The battery bay of a warehouse truck is closed by a plastic top cover, held by four screws. Each screw needs a fixing point on the steel bulkhead beside it.

- The bulkhead's face is vertical; take it as the datum. The screw's axis is vertical, 20 from it.
- The cover's underside rests on the fixing point, level with the bulkhead's top edge.
- Screw: M6 x 12 button head, through a sleeve 4.5 long.
- A side wall stands 26 from the screw's axis.
- Load: a quarter of the cover with 5 kg of papers and tools on it, under 50 N. The cover comes off for every battery service.
- Dry indoor use; 4,000 a year.

With under 50 N on it, strength hardly matters: what counts is a thread that survives repeated use, and a quick weld. A flat S355 tab does both. It is laser cut, tapped M6 and welded to the bulkhead by its straight edge.

It is 6 thick, which gives six turns of thread. The screw reaches 7.5 below the sleeve, so it uses all of them. The bending stress is 50 N x 20 / 180 mm³, about 6 MPa.

The tab is 30 wide, which leaves 11 to the side wall for the weld and the coating. It reaches 36 out, 16 past the screw, so the sleeve has steel all round it. The two free corners are rounded to 10, because hands reach past them into the bay.

The part in CadQuery (millimetres):

```python
"""Cover tab."""

import cadquery as cq

COVER_TAB = (36, 30, 6)
COVER_TAB_HOLE = 20


result = (
    cq.Workplane("XY")
    .box(*COVER_TAB, centered=(False, True, False))
    .edges("|Z and >X")
    .fillet(10)
    .cut(cq.Workplane("XY").center(COVER_TAB_HOLE, 0).circle(6 / 2).extrude(COVER_TAB[2]))
)
```
